A pocket quadcopter carries its battery, a soft pouch of 17 x 27 x 7 mm and 5.5 g, in a holder under its flat-bottomed body, and the holder must keep the pouch in place through falls onto hard floors and let air reach it. Foam pads 1.4 mm thick when squeezed lie between the pouch and the body and at both of its 17 mm wide ends. From the centre of the body's underside, with y along the pouch, two 1.4 mm screws enter at (±17.4, 0), 1.8 mm locating holes pass through its 0.8 mm floor at (±14, 0), and a connector stands 0.1 mm proud over x = -11.8 to -4.1, y = ±3; the pouch's leads rise to it through a window in the floor about the centre, 14 mm along x and 8.8 mm along y; motor housings 8 mm across stand at (±17.75, ±17.75), the ground is 12.5 mm below, and the space beyond y = ±18 belongs to a switch and a charging socket. The yearly need is 100,000, from moulds without side-moving parts.

The pouch needs a closed box with one open side, and the body's underside can be its lid. That gives a simple tub in PP, moulded with everything drawn from the rim.

The pocket is 30 x 17.8 mm at the mouth and narrows by 1 degree a side, which leaves 1.4 mm for each end pad at the pad's height. It is 8.4 mm deep: 7 mm of pouch and 1.4 mm of pad. With a 1 mm floor the tray ends 3.1 mm above the ground. Four slots in the floor let air in.

The screws lie 7.5 mm outside the tray's wall, so the load of a fall bends the ears. They are 1.3 mm thick, widen from 5 mm at the screw to about 11 mm at the wall, and have two ribs each, 2.6 mm deep at the wall. Pins of 1.6 mm locate the tray. A 0.3 mm relief clears the connector, and its mirror image on the other side lets the tray go on either way round.

The model, in CadQuery:

```python
"""Battery tray, in its place under the body: z = 0 is the ground."""

import cadquery as cq

BASE_Z = 12.5  # underside of the body
DRAFT = 1
LOBE = 17.4  # x of the screws
SCREW_CLEAR = 1.6
BOARD_PLAY = 0.25
PH_SOCKET = (7.6, 5.9, 4.8)
PH_AT = -10.4  # x of the pins
PH_BACK = 1.35  # of the socket behind its pins
PH_MOUTH = PH_AT - PH_BACK + PH_SOCKET[0]
CELL = (17, 27, 7)  # a 701725 pouch, and 2 more for its protection board and tape
PAD = (12, 4, 2)  # two on top of the cell and one on each end
PAD_SQUEEZE = 0.3  # the rest is room for the pouch to swell, and for 0.5 more length
TRAY = (19.8, 32)
TRAY_T = 1
TRAY_RIB_T = 0.8
TRAY_LEAD_IN = 0.3
CELL_Z = BASE_Z - PAD[2] * (1 - PAD_SQUEEZE) - CELL[2]
TRAY_Z = CELL_Z - TRAY_T
TRAY_R = 1.6
TRAY_VENT = (14, 1.6, 3.6, 4)  # length, width, pitch, count
EAR = (5, 11, 1.3)  # width at the screw and at the tray, thickness
EAR_RIB = (2.05, 2.8)  # to each side of the screw, depth at the tray
EAR_BLEND = 1  # into the tray's wall
EAR_RELIEF = 0.3  # under the cell's socket
TRAY_PIN = (14, 1.6, 1)  # x, diameter, height


def mirrored(x, y):
    """A place and its images in both middle planes."""
    return sorted({(i * x, j * y) for i in (1, -1) for j in (1, -1)})


def block(length, width, z0, z1, radius, draft=DRAFT):
    """A rounded rectangular block of that size at z0, narrowing down to z1."""
    outline = cq.Sketch().rect(length, width).vertices().fillet(radius)
    down = cq.Plane(origin=(0, 0, z0), xDir=(1, 0, 0), normal=(0, 0, -1))
    return cq.Workplane(down).placeSketch(outline).extrude(z0 - z1, taper=draft)


def cell_socket_room():
    """The room for the cell's socket, with its play, and its mirror image."""
    return (
        cq.Workplane("XY", origin=(0, 0, BASE_Z))
        .pushPoints(mirrored(PH_MOUTH - PH_SOCKET[0] / 2, 0))
        .rect(PH_SOCKET[0] + 2 * BOARD_PLAY, PH_SOCKET[1] + 2 * BOARD_PLAY)
        .extrude(-EAR_RELIEF)
        .edges("|Z")
        .fillet(2 * BOARD_PLAY)
    )


def make_battery_tray():
    ear_w, root_w, ear_t = EAR
    wall = TRAY[0] / 2 - TRAY_T / 2
    base = cq.Workplane("XY", origin=(0, 0, BASE_Z))

    tray = block(*TRAY, BASE_Z, TRAY_Z, TRAY_R).faces("<Z").edges().fillet(TRAY_T + 0.2)

    # ears, blended into the tray's wall
    ears = (
        base.moveTo(-wall, root_w / 2)
        .lineTo(wall, root_w / 2)
        .lineTo(LOBE - ear_w / 2, ear_w / 2)
        .lineTo(LOBE, ear_w / 2)
        .threePointArc((LOBE + ear_w / 2, 0), (LOBE, -ear_w / 2))
        .lineTo(LOBE - ear_w / 2, -ear_w / 2)
        .lineTo(wall, -root_w / 2)
        .lineTo(-wall, -root_w / 2)
        .lineTo(-LOBE + ear_w / 2, -ear_w / 2)
        .lineTo(-LOBE, -ear_w / 2)
        .threePointArc((-LOBE - ear_w / 2, 0), (-LOBE, ear_w / 2))
        .lineTo(-LOBE + ear_w / 2, ear_w / 2)
        .close()
        .pushPoints(mirrored(LOBE, 0))
        .circle(SCREW_CLEAR / 2)
        .extrude(-ear_t)
    )
    tray = tray.union(ears)
    tray = (
        tray.edges()
        .filter(
            lambda e: abs(abs(e.Center().x) - TRAY[0] / 2) < 0.1
            and BASE_Z - ear_t - 0.1 < e.Center().z < BASE_Z - ear_t / 4
        )
        .fillet(EAR_BLEND)
    )

    # ribs under the ears
    for side, y in mirrored(1, EAR_RIB[0]):
        rib = (
            cq.Workplane("XZ", origin=(0, y, 0))
            .polyline([
                (side * wall, BASE_Z - ear_t),
                (side * wall, BASE_Z - ear_t - EAR_RIB[1]),
                (side * LOBE, BASE_Z - ear_t),
            ])
            .close()
            .extrude(TRAY_RIB_T / 2, both=True)
        )
        tray = tray.union(rib)

    # pocket for the cell, with a lead-in around its mouth
    pocket = (
        block(TRAY[0] - 2 * TRAY_T, TRAY[1] - 2 * TRAY_T, BASE_Z, CELL_Z, TRAY_R - TRAY_T)
        .faces("<Z")
        .edges()
        .fillet(0.3)
    )
    tray = tray.cut(pocket)
    mouth = max(tray.faces(">Z").val().innerWires(), key=lambda w: w.Length())
    tray = tray.newObject(mouth.Edges()).chamfer(TRAY_LEAD_IN)

    tray = tray.cut(cell_socket_room())

    vents = (
        cq.Workplane("XY", origin=(0, 0, TRAY_Z))
        .rarray(TRAY_VENT[2], 1, TRAY_VENT[3], 1)
        .slot2D(TRAY_VENT[0], TRAY_VENT[1], 90)
        .extrude(2 * TRAY_T, both=True)
    )
    tray = tray.cut(vents)

    pins = (
        base.pushPoints(mirrored(TRAY_PIN[0], 0))
        .circle(TRAY_PIN[1] / 2)
        .extrude(TRAY_PIN[2], taper=5)
    )
    return tray.union(pins)


result = make_battery_tray()
```
